At the front of a wheelchair's climbing track, a fixed 12 mm axle is drawn forward to tension the belt, and this part carries one end of it. It slides in a window 25.6 mm high and 98 long, between a flat plate and the end of a spacer on the axle, 12 mm apart, with the axle crossing the window at mid-height, normally 37.5 mm from its front end. An M6 x 30 screw comes through the 10 mm front wall on the same centre line and must hold 1,000 N while it moves the axle up to 6 mm further forward; the chair has two tracks, so four are needed a year.

This is a plain rectangle with two holes, so it is sawn from 6061 flat bar and drilled. At 25 high it slides with 0.6 of play in the window, and at 12 thick it fills the space between plate and spacer, so the axle's nuts can clamp the stack.

- **Axle hole:** 12.1, with 1,000 / (12 x 12) = 7 N/mm² on it.
- **Length 40:** 12 behind the axle and 28 ahead. The long end is there for the thread.
- **M6 thread, 17 deep:** with the axle in its normal place, the front face is 9.5 behind the wall and the screw is 10.5 into the block. That leaves 6.5 to draw the axle forward before the screw reaches the thread's end.

The tap drill stops about 1 mm short of the axle hole, so its depth needs watching. The front face then still has 3 mm to the wall.

The model, in FreeCAD:

```python
"""Take-up block."""

import FreeCAD as App
import Part
from FreeCAD import Vector

COARSE = {3: 0.5, 4: 0.7, 5: 0.8, 6: 1, 8: 1.25, 10: 1.5, 12: 1.75}
FRONT_JOG = (728, 744, 12)
TAKE_UP_T = FRONT_JOG[2]
TAKE_UP_BLOCK = (-12, 28)
TAKE_UP_H = 25


def tapped(d, depth, point, way):
    """A blind thread from the point along way, and the tap drill's hole under it."""
    core, floor = round(d - COARSE[d] + 0.01, 1) / 2, depth + 2.5 * COARSE[d]
    thread = Part.makeCylinder(d / 2, depth, point, way)
    drill = Part.makeCylinder(core, floor - depth, point + way * depth, way)
    tip = Part.makeCone(core, 0, 0.6 * core, point + way * floor, way)
    return thread.multiFuse([drill, tip]).removeSplitter()


piece = Part.makeBox(TAKE_UP_BLOCK[1] - TAKE_UP_BLOCK[0], TAKE_UP_H, TAKE_UP_T,
                     Vector(TAKE_UP_BLOCK[0], -TAKE_UP_H / 2, 0))
piece = piece.cut(Part.makeCylinder(12.1 / 2, TAKE_UP_T + 2, Vector(0, 0, -1)))
piece = piece.cut(tapped(6, 17, Vector(TAKE_UP_BLOCK[1], 0, TAKE_UP_T / 2), Vector(-1, 0, 0)))

result = piece.removeSplitter()
Part.show(result)
```
